- Middle joint of a powered finger: it joins the motor tube to the moving fingertip. 400 a year.
- Datum: joint axis, x toward the tip, z toward the back.
- Tube end at x -15: 14 x 16 mm, centred, with M1.6 threads at y ±5, z 6. Its 10 mm bore is centred at z 1.5; the motor in it ends 1.8 mm or more from the tube's end, and its solder tags, at z 0.9 to 2.1, come as near as 0.5 mm. Its palm side has an open channel, y ±5, z -8 to -4.3, crossed by a 1.5 mm pin at (-17.3, -6.2).
- A sleeve round the tube, 14.3 x 16.3 mm inside, must be shut in. Its lug lies in the tube's channel at y -3.25 to -2.3.
- Fingertip core 5.8 mm wide, on a 2 mm pin, turning 0 to 98 degrees toward the palm. The tip's shell leaves 12.5 mm across the joint.
- A tendon at y -1.25 leaves the tube at about z -5 and passes over a 3.2 x 5.8 mm roller on a 1.5 mm pin at (-10.5, -6.6).
- A return spring hooks on a 1 mm pin at (4.9, 2.2).
- Loads: 50 N at the joint toward the back; 192 N in the tendon.

Fork, flange, tangs and four cross holes in one small piece suit sintered PA12; the pin holes are printed small and sized in a jig.

The fork's cheeks are 2.9 mm thick and 6.2 mm apart, 0.2 mm a side over the core. The tendon's 192 N presses the joint pin on 2 x 2.9 x 2 = 11.6 mm2, or 17 MPa on average.

The bag load tries to open the flange on the palm side, where the tendon leaves no room for screws. So two screws hold the back, and two tangs, 1.5 mm thick and 5 mm long, reach into the tube's channel and are pinned there. The moment about the pin is 50 x 17.3 = 865 N mm. Over the 14.2 mm from pin to back edge that is 61 N, and with the 50 N of shear each tang takes about 39 N, or 17.5 MPa on the pin.

The 2.5 mm flange measures 15.6 x 17.6 mm, so it overlaps the sleeve's wall. Channels in the fork's sides let a key reach both screws.

The part in build123d (millimetres):

```python
"""Hinge piece. Screwed to the tube at the back and pinned to it on the palm side, which a load in the crook of the finger pulls open."""

from build123d import *

LEAD_IN = 0.3
MOTOR_D = 10
MOTOR_Z = 13.5
SIZING = 0.04  # pin holes in nylon are drawn as sintered, so much under their drill or reamer
BRACKET_SLOT = 6.8
TUBE_W, TUBE_H, TUBE_R, TUBE_Z = 14, 16, 3, 12
END_SCREW_Y = 5
END_SCREW_Z = 18
HINGE_L, FLANGE_T, FORK_IN, FORK_OUT, FORK_R, HINGE_PIN_D = 15, 2.5, 3.1, 6, 6.7, 2
ROLLER_AT = (-10.5, -6.6)
ROLLER_PIN_D = 1.5
ROLLER_LUG_R, FORK_THROAT = 2, -5
TANG_W, TANG_H, TANG_R, TANG_L = 1.5, 3.6, 0.5, 5  # two tangs of the hinge piece lie in the tube's channel
TANG_PIN_AT, TANG_PIN_D = (-17.3, -6.2), 1.5
CORE_WEB = 2.5
TENDON_Y = -CORE_WEB / 2
SPRING_NEAR = (4.9, 2.2)
SPRING_PIN_D = 1
HINGE_PINS = [((0, 0), HINGE_PIN_D), (ROLLER_AT, ROLLER_PIN_D), (TANG_PIN_AT, TANG_PIN_D), (SPRING_NEAR, SPRING_PIN_D)]
SIDE = Plane.XZ  # a finger seen from its side


def cross_hole(at, d):
    """A hole through a finger from side to side."""
    return Solid.make_cylinder(d / 2, 30, Plane((at[0], -15, at[1]), z_dir=(0, 1, 0)))


face, lug = FLANGE_T - HINGE_L, (ROLLER_AT[0] + ROLLER_LUG_R, ROLLER_AT[1] - ROLLER_LUG_R)
screws = [(y, END_SCREW_Z - TUBE_Z) for y in (-END_SCREW_Y, END_SCREW_Y)]
with BuildPart() as hinge:
    with BuildSketch(SIDE) as outline:
        Polygon((face, lug[1]), lug, (lug[0], FORK_THROAT), (0, FORK_THROAT), (2.5, 0), (2.5, 7), (face, 8.6), align=None)
        fillet(outline.vertices().sort_by_distance((*lug, 0))[0], ROLLER_LUG_R)
        fillet(outline.vertices().sort_by_distance((lug[0], FORK_THROAT, 0))[0], 1.2)
        Circle(FORK_R)
    extrude(amount=FORK_OUT, both=True)
    with BuildSketch(SIDE):  # the fork's gap, under a hood
        Polygon((face, -10), (10, -10), (10, 5.9), (0, 5.9), (-6.2, 1), (-7, -3.4), (face, -3.4), align=None)
        Circle(FORK_R - 0.4)
    extrude(amount=FORK_IN, both=True, mode=Mode.SUBTRACT)
    with BuildSketch(Plane.YZ.offset(face)):  # channels for the key
        with Locations(*[(y, z + 2) for y, z in screws]):
            Rectangle(2 * (END_SCREW_Y - FORK_IN), 7.2)
    extrude(amount=25, mode=Mode.SUBTRACT)
    with BuildSketch(Plane.YZ.offset(-HINGE_L)):
        RectangleRounded(TUBE_W + 1.6, TUBE_H + 1.6, TUBE_R + 0.8)
        with Locations(*screws):
            Circle(0.9, mode=Mode.SUBTRACT)
        with Locations((TENDON_Y, -5)):
            Circle(1.4, mode=Mode.SUBTRACT)  # the tendon's eye
    extrude(amount=FLANGE_T)
    with BuildSketch(Plane.YZ.offset(-HINGE_L)):  # a pilot in the bore
        with Locations((0, MOTOR_Z - TUBE_Z)):
            Circle(MOTOR_D / 2 - 0.1)
        with Locations((0, -2)):
            Rectangle(12, 10, mode=Mode.SUBTRACT)
    extrude(amount=-1.5)
    chamfer(hinge.edges().group_by(Axis.X)[0], LEAD_IN)
    with BuildSketch(Plane.YZ.offset(-HINGE_L)):  # the tangs
        with Locations((0, TANG_PIN_AT[1])), GridLocations(BRACKET_SLOT + TANG_W, 0, 2, 1):
            RectangleRounded(TANG_W, TANG_H, TANG_R)
    extrude(amount=-TANG_L)
    chamfer(hinge.edges().group_by(Axis.X)[0], LEAD_IN)
    add([cross_hole(at, d - SIZING) for at, d in HINGE_PINS], mode=Mode.SUBTRACT)

result = hinge.part
```
